Two forks meet at right angles in a universal joint, and this part is the first of its two axles. All distances are from the joint's centre.

Its ends run directly in closed needle cups of 8 mm bore: the needles begin 8.2 mm out and the cups' floors lie 15.6 mm out. The second axle is a hard pin, 8 h6 x 30, that passes square through the centre. Around both sits a steel block, 15.96 mm wide, with a 12 mm bore along our axis; its side faces run on thrust washers, which this part must not touch. The block grips the pin and is bonded to this part.

At assembly the part is slid in sideways through one fork's empty cup seat, 11.98 mm across. The joint transmits 2,400 N, swings constantly and runs indoors. Plan on 360 a year.

Needles run straight on this part, so its ends must be hard and true. I turn it from 16MnCr5 and drill it while soft, then case-harden it and grind the ends, the hub and the cross hole.

The ends are 8 mm across and the length is 30 mm, which leaves 0.6 mm before each cup's floor. The hub between them is 11.94 mm: thick enough to take the cross hole, and just slim enough to pass the 11.98 mm seat. It is 15.6 mm long, so it stays 0.18 mm behind the block's faces and the washers never touch it.

The cross hole is 8.01 mm, a sliding fit, because the block holds the pin.

Each end carries 1,200 N about 4.1 mm out from the hub. Bending is 1,200 × 4.1 / (π × 8³ / 32) = 98 MPa, which is low. Beside the hole only 2 mm of hub remain, so the block must help.

The part in CadQuery (millimetres):

```python
"""Cross. Two trunnions and a hub slim enough to pass a cup's seat; a ground pin makes the other two arms."""

import cadquery as cq

LEAD_IN = 0.5
EDGE = 0.3
SLIP = 0.04  # clearance of the hub in the cup seat that it slides through, taken off the hub
CROSS_W = 15.6
TRUNNION_D = 8  # the needle cups' bore
CROSS_BORE = 8.01  # G6: the pin slides through the hub, and is tight in the block on both sides of it
CROSS_L = 30
CUP_SEAT = 11.98  # H6 on this size is the cup's 12 N6
CROSS_D = CUP_SEAT - SLIP

r, hub, c = TRUNNION_D / 2, CROSS_D / 2, LEAD_IN
half = [(0, CROSS_L / 2), (r - c, CROSS_L / 2), (r, CROSS_L / 2 - c), (r, CROSS_W / 2), (hub - c, CROSS_W / 2), (hub, CROSS_W / 2 - c)]
cross = (
    cq.Workplane("XZ")
    .polyline(half + [(x, -z) for x, z in half[::-1]])
    .close()
    .revolve(360, (0, 0, 0), (0, 1, 0))
)

# the bore with its broken edges, run out past the hub at both ends
half_bore = [(0, hub + EDGE), (CROSS_BORE / 2 + 2 * EDGE, hub + EDGE), (CROSS_BORE / 2, hub - EDGE)]
bore = (
    cq.Workplane("XY")
    .polyline(half_bore + [(x, -y) for x, y in half_bore[::-1]])
    .close()
    .revolve(360, (0, 0, 0), (0, 1, 0))
)

result = cross.cut(bore)
```
